One shaft joins a gear below to a propeller above. Take the lower bush's underside as zero, up positive.

Two oiled bronze bushes, bore 1.53 mm, lie at 0 to 2 and 19.7 to 21.7. The gear's hub occupies −5.1 to −0.6. A collar sits on the shaft from 21.7 to 24.9 and needs a definite stop. The propeller's hub starts on the collar and may reach 31.3. A fixed pip at −5.45 backs the shaft while a propeller is pushed on, and must not be touched in flight.

Gear, collar and propeller are pressed on, with bores made to suit your shaft. The gear is already on when the shaft is pushed up through both bushes; the rest follows from above. Torque is 3.2 mN m, or 9 mN m for an instant if the propeller jams, at up to 13,500 rpm. The craft is used outdoors too. The year's quantity is 400,000.

The difficulty is assembly: the top needs a knurl to hold the propeller, yet it must pass two 1.53 mm bores. So the shaft is 1.5 mm in the bushes, with 0.03 mm of running clearance, and is drawn down to 1.4 mm above them. A knurl on the thinner end has 0.13 mm of room on the diameter. The step, at 21.9, also stops the collar. For that the collar's bore needs a lead-in, 1.65 mm wide at its mouth and narrowing to 1.35 mm over 0.3 mm: it meets the step 0.15 mm up, which leaves the collar's underside 0.05 mm above the bush.

It is stainless wire, for use outdoors, cut off and drawn down on a cold header, which at this quantity beats turning. The knurls are rolled on afterwards, as a plain shaft would hold by the press alone, which eases as the plastic hubs creep: one 4.2 mm long from the lower end, which stays within the gear's hub, and one 6.5 mm long from the upper end, for propeller and collar. The lower one is 1.56 mm over its crests. The upper one must stay under 1.5 mm over its crests, to pass the bushes; it is 1.46 mm, which leaves 0.07 mm in their bores.

The length is 34.5 mm, from −5.1, flush with the gear's hub and 0.35 mm above the pip, to 29.4. That puts 4.5 mm inside the propeller's hub. In a jam the thin end, 1.34 mm across the roots of its knurl, sees 16 × 9 / (π × 1.34³) = 19 MPa in shear, so torque does not decide the diameter. Both ends are chamfered 0.15 mm.

CAD program (build123d, mm):

```python
"""Rotor shaft, gear end down. z = 0 is its lower end, at -5.1 from the brief's zero."""

from build123d import *

SHAFT_D = 1.5
SHAFT_L = 34.5
SHAFT_CHAMFER = 0.15
SHAFT_TIP_D, SHAFT_NECK = 1.4, 27  # the top is drawn down so that its knurl passes the bushes; the collar stops on the step
SHAFT_KNURL, KNURL_D, KNURL_GROOVES = (4.2, 6.5), (1.56, 1.46), 24  # at the lower and the upper end: lengths, and diameters over the crests


def shaft_profile():
    r, tip, c = SHAFT_D / 2, SHAFT_TIP_D / 2, SHAFT_CHAMFER
    low, high = KNURL_D[0] / 2, KNURL_D[1] / 2
    low_end, high_start = SHAFT_KNURL[0], SHAFT_L - SHAFT_KNURL[1]
    return [(0, 0), (low - c, 0), (low, c), (low, low_end), (r, low_end), (r, SHAFT_NECK), (tip, SHAFT_NECK + c),
            (tip, high_start), (high, high_start), (high, SHAFT_L - c), (high - c, SHAFT_L), (0, SHAFT_L)]


with BuildPart() as shaft:
    with BuildSketch(Plane.XZ) as profile:
        Polygon(*shaft_profile(), align=None)
    revolve(profile.sketch, Axis.Z)
    for d, crest_d, start, length in ((SHAFT_D, KNURL_D[0], 0, SHAFT_KNURL[0]), (SHAFT_TIP_D, KNURL_D[1], SHAFT_L - SHAFT_KNURL[1], SHAFT_KNURL[1])):
        root, out = d - crest_d / 2, crest_d / 2 + 0.02  # the grooves are rolled as deep as the crests rise
        with BuildSketch(Plane.XY.offset(start)) as grooves:
            with PolarLocations(0, KNURL_GROOVES):
                Polygon((root, 0), (out, root - out), (out, out - root), align=None)
        extrude(grooves.sketch, length, mode=Mode.SUBTRACT)

result = shaft.part
```
